At a drill boom's elbow, two 20 mm cheeks stand 270 mm apart and are open at the top and outer side. This part closes them into a box, to hold them square when the boom swings and bends the elbow sideways with about 10 kNm. Measured from the boom's root along and above its axis, the cheeks' top edge is 132 mm up, the boom's tube ends 1,900 mm out, and the elbow pin lies 2,200 mm out and 300 mm below. Hoses pass under the part and over the pin, within 100 mm of the pin's centre. Forty a year, painted and used outdoors.

One bent sheet closes both the top and the outer side, so there is no welded corner between them. It is 8 mm S355, laser-cut and bent once through 56°.

The inside radius is 200 mm, so that the hoses beneath find a smooth curve where they turn down toward the pin. The sheet's width is the full 270 mm between the cheeks. Its top face lies 110 mm above the axis, 22 mm inside the cheeks' edge, which leaves a corner for a fillet weld along each side.

It starts 5 mm beyond the tube's end. The lower edge stops about 146 mm from the pin's centre, so hoses that need 100 mm keep some 45 mm to spare as the elbow folds.

The part in build123d (millimetres):

```python
"""Elbow back."""

import math
from build123d import *

WIDE_GAP = 270
SHEET = 8
SADDLES_X = (-1650, -1885)
ELBOW_BACK = ((-2040, 110), (-2215, -150))


def outline(*corners):
    """A face, anticlockwise through corners: (x, y) is sharp, (x, y, r) is rounded, ((x, y), r) goes round a circle about that centre."""
    marks = [(Vector(*c[0]), c[1], 0) if isinstance(c[0], tuple) else (Vector(c[0], c[1]), 0, c[2] if len(c) > 2 else 0) for c in corners]
    runs = []
    for (a, ra, _), (b, rb, _) in zip(marks, marks[1:] + marks[:1]):
        way = (b - a).normalized().rotate(Axis.Z, math.degrees(math.asin((ra - rb) / (b - a).length)))
        out = Vector(way.Y, -way.X)
        runs.append([a + out * ra, b + out * rb, way])
    for (_, _, r), before, after in zip(marks, runs[-1:] + runs[:-1], runs):
        back = r * math.tan(math.radians(before[2].get_angle(after[2])) / 2)
        before[1], after[0] = before[1] - before[2] * back, after[0] + after[2] * back
    edges = []
    for (start, end, way), after in zip(runs, runs[1:] + runs[:1]):
        if (end - start).length > 1e-6:
            edges.append(Edge.make_line(start, end))
        if (after[0] - end).length > 1e-6:
            edges.append(Edge.make_tangent_arc(end, way, after[0]))
    face = Face(Wire(edges))
    return face if face.normal_at().Z > 0 else -face


def folded(line, thick, radius):
    """The section of sheet that lies to the left of line and is bent at its corners to an inside radius, or to the corner's own."""
    points = [Vector(p[0], p[1]) for p in line]
    ways = [(b - a).normalized() for a, b in zip(points, points[1:])]
    this_side, that_side = [], []
    for corner, point, before, after in zip(line, points, ways[:1] + ways, ways + ways[-1:]):
        mitre = (before + after).normalized()
        other = point + Vector(-mitre.Y, mitre.X) * thick / mitre.dot(after)
        turn, inside = before.cross(after).Z, corner[2] if len(corner) > 2 else radius
        radii = (0, 0) if abs(turn) < 1e-6 else (inside + thick, inside) if turn > 0 else (inside, inside + thick)
        this_side.append((point.X, point.Y, radii[0]))
        that_side.append((other.X, other.Y, radii[1]))
    return outline(*this_side, *reversed(that_side))


with BuildPart() as back:
    with BuildSketch():
        add(folded([(SADDLES_X[1] - 20, ELBOW_BACK[0][1]), *ELBOW_BACK], SHEET, 200))
    extrude(amount=WIDE_GAP / 2, both=True)

result = back.part
```
